Between the top and bottom plates of each gripper jaw go two more that only grip. Please design one shape that serves the left and the right jaw, 4,000 a year, without tooling and clear enough to see the work through.

Distances run from the jaw's pivot axis, with the jaw shut; "in" is towards the other jaw.
- Two M3 columns of brass hexagon, 4.7 mm across flats, clamp the plate: one 32 mm forward, the other 60 mm forward and 9.8 mm in.
- The gripping face lies 16.55 mm in, from 60 to 80 mm forward, in line with the plates above and below.
- Upright cylinders of 30 to 50 mm must settle between the arm and the finger, behind that face.
- The fixed base lies at the same level, and its corner reaches out to 27.2 mm from the pivot, beside the swinging jaw.

The tip sees 1.8 N in the plane and 0.5 N across it. Spacer lengths allow 2 mm of height.

A flat plate clamped by two columns has no top or bottom, so the same piece turned over fits the opposite jaw. I laser-cut it from 2 mm clear acrylic, which needs no tool.

It begins 28.5 mm from the pivot. That clears the base corner by at least 1.3 mm and still leaves 1.9 mm of acrylic behind the first 3.2 mm column hole. The arm is 8 mm wide, so the hexagon, 5.4 mm across its corners, stays inside the edges and never touches the work.

From 40 mm out the inner edge curves away on a 38 mm radius to the gripping face. A cylinder then bears on both the arm and the curve. The face has six notches 1.6 mm wide and 1 mm deep, at 3 mm pitch, and the outer tip corner is rounded to 1.5 mm.

At the outer column the narrowest section keeps 7.7 mm of width beside the hole. The 0.5 N load, 20 mm away, bends it with 10 / 5.1 = 2 MPa.

The model, in CadQuery:

```python
"""Finger plate."""

import cadquery as cq

SHEET = 2                   # every plate: extruded acrylic, 1.8 to 2.2 (ISO 7823-2)
M3_HOLE = 3.2
CENTRES = 33.5              # between the two pivots
PIVOT_Y = CENTRES / 2
JAW_LENGTH, KNEE, GRIP_START = 80, 40, 60
FINGER_START = 28.5         # the two inner plates of a jaw begin here
ARM_WIDTH, TIP_WIDTH, TIP_RADIUS, POCKET_RADIUS = 8, 5.8, 1.5, 38
SHUT_GAP = 0.4              # between the gripping faces when they are parallel
GRIP_FACE = PIVOT_Y - SHUT_GAP / 2
NOTCHES, NOTCH_PITCH, NOTCH_FIRST = 6, 3, 2.2
NOTCH_WIDTH, NOTCH_DEPTH, NOTCH_RADIUS = 1.6, 1, 0.6
COLUMNS = [(32, 0), (60, 9.8)]      # along the arm, and in from its centre line

face, edge = -GRIP_FACE, ARM_WIDTH / 2

# Arm and bowed finger, out to the tip
plate = (
    cq.Workplane("XY")
    .moveTo(-GRIP_START, face)
    .lineTo(-JAW_LENGTH, face)
    .lineTo(-JAW_LENGTH, face + TIP_WIDTH)
    .lineTo(-KNEE, edge)
    .lineTo(-FINGER_START, edge)
    .lineTo(-FINGER_START, -edge)
    .lineTo(-KNEE, -edge)
    .radiusArc((-GRIP_START, face), -POCKET_RADIUS)
    .close()
    .extrude(SHEET)
    .edges("|Z").edges("<X").edges(">Y").fillet(TIP_RADIUS)
)

notches = (
    cq.Workplane("XY")
    .pushPoints([(NOTCH_FIRST - JAW_LENGTH + n * NOTCH_PITCH, face) for n in range(NOTCHES)])
    .rect(NOTCH_WIDTH, 2 * NOTCH_DEPTH)
    .extrude(SHEET)
    .edges("|Z").fillet(NOTCH_RADIUS)
)

result = (
    plate.cut(notches)
    .faces(">Z").workplane(origin=(0, 0, SHEET))
    .pushPoints([(-along, -inward) for along, inward in COLUMNS])
    .hole(M3_HOLE)
)
```
